Each handle of a telescopic lopper ends in a hand grip on a painted steel tube, 26.1 mm across and open at the end. Through it the user presses sideways with 200 N to cut, twists with 3 N m to lock the length, and pulls the handle out against friction.

Hands may be wet or gloved, and the grip must neither turn nor creep off the tube. The tube's sawn end has to be covered. Air must still pass, because the volume inside the handle changes as it slides. It should suit a palm about 100 mm wide and put up with sun, rain and being dropped. 120,000 are needed a year for a low-priced tool.

A soft TPE gives hold in the wet and can be stretched over the tube, so no glue is needed. The bore is moulded at 24.5 mm and stretches by about 6.5 %. Whether that alone holds 3 N m on a wet tube is to be tested.

The grip is 122 mm long, with room for a palm. It swells to 34 mm in the middle, narrows to about 30 mm and swells again to about 33 mm at the end, which stops the hand when pulling. Four flutes, with ribbed panels between them, give the fingers something to turn against. The ribs are shallow, so the soft part strips from a two-part mould.

The tube goes 118 mm in and meets a closed end, which covers the sawn edge. A 3 mm hole through that end lets air in and out, and in the mould its pin steadies the long core.

CAD program (CadQuery, mm):

```python
"""Grip."""

import math

import cadquery as cq

OUTER_D = 26
GRIP_L = 122
GRIP_SEAT = 118
GRIP_END_R = 5
GRIP_SHAPE = [(0, 29), (12, 29.6), (28, 31.5), (45, 33.4), (62, 34), (80, 33), (100, 30.2), (112, 32), (121, 34)]  # (z, diameter)
GRIP_BORE, VENT_D = OUTER_D - 1.5, 3  # drawn as moulded, and stretched over the tube; the vent lets the handle breathe as it slides
GRIP_RINGS, GRIP_RING_R = (6, 11.5), 0.5
PANELS, GROOVES, GROOVE_PITCH, GROOVE_MID, GROOVE_W = 4, 27, 2.65, 56, 1
GROOVE_FLOOR, GROOVE_SAG = 15.3, 0.8
FLUTE_R, FLUTE_FLOOR, FLUTE_FROM, FLUTE_TO = 3.5, 15.2, 15, 100

side = [(d / 2, z) for z, d in GRIP_SHAPE]
side_edge = cq.Edge.makeSpline([cq.Vector(r, z) for r, z in side])

# the domed end is level at the axis and aims at the top of the side
end_r, end_z = side[-1]
dome_r = (end_r**2 + (GRIP_L - end_z) ** 2) / (2 * (GRIP_L - end_z))
dome_center = cq.Vector(0, GRIP_L - dome_r)


def end_center(d):
    """Centre of an end round that touches the side at the fraction d of its length."""
    tangent = side_edge.tangentAt(d)
    return side_edge.positionAt(d) + cq.Vector(-tangent.y, tangent.x) * GRIP_END_R


# slide the end round up the side until it touches the dome
low, high = 0.9, 1.0
for _ in range(50):
    middle = (low + high) / 2
    if (end_center(middle) - dome_center).Length < dome_r - GRIP_END_R:
        low = middle
    else:
        high = middle

round_center = end_center(low)
side_edge = side_edge.trim(side_edge.paramAt(0), side_edge.paramAt(low))
round_start = side_edge.endPoint()
round_end = dome_center + (round_center - dome_center).normalized() * dome_r
round_mid = round_center + ((round_start + round_end) * 0.5 - round_center).normalized() * GRIP_END_R
dome_angle = math.atan2(round_end.x, round_end.y - dome_center.y)
dome_mid = dome_center + cq.Vector(math.sin(dome_angle / 2), math.cos(dome_angle / 2)) * dome_r

section = (
    cq.Sketch()
    .edge(side_edge)
    .arc(round_start, round_mid, round_end)
    .arc(round_end, dome_mid, cq.Vector(0, GRIP_L))
    .segment(cq.Vector(0, GRIP_L), cq.Vector(0, 0))
    .segment(cq.Vector(0, 0), cq.Vector(*side[0]))
    .assemble()
    .push([(side[1][0], z) for z in GRIP_RINGS])
    .circle(GRIP_RING_R, mode="s")
    .reset()
)
grip = cq.Workplane("XZ").placeSketch(section).revolve(360, (0, 0, 0), (0, 1, 0))

flutes = (
    cq.Workplane("XY")
    .workplane(offset=FLUTE_FROM)
    .polarArray(FLUTE_FLOOR + FLUTE_R, 180 / PANELS, 360, PANELS)
    .circle(FLUTE_R)
    .extrude(FLUTE_TO - FLUTE_FROM)
)
grip = grip.cut(flutes)

grooves = cq.Workplane("XZ")
for k in range(-(GROOVES // 2), GROOVES // 2 + 1):
    x = GROOVE_FLOOR - GROOVE_SAG * (2 * k / GROOVES) ** 2
    z = GROOVE_MID + k * GROOVE_PITCH
    grooves = grooves.polyline(
        [(x, z + GROOVE_W / 2), (x, z - GROOVE_W / 2), (x + 2.5, z - GROOVE_W), (x + 2.5, z + GROOVE_W)]
    ).close()
grooves = grooves.extrude(OUTER_D / 2, both=True)
for panel in range(PANELS):
    grip = grip.cut(grooves.rotate((0, 0, 0), (0, 0, 1), panel * 360 / PANELS))

grip = grip.cut(cq.Workplane("XY").circle(GRIP_BORE / 2).extrude(GRIP_SEAT))
grip = grip.cut(cq.Workplane("XY").circle(VENT_D / 2).extrude(2 * GRIP_L))

result = grip
```
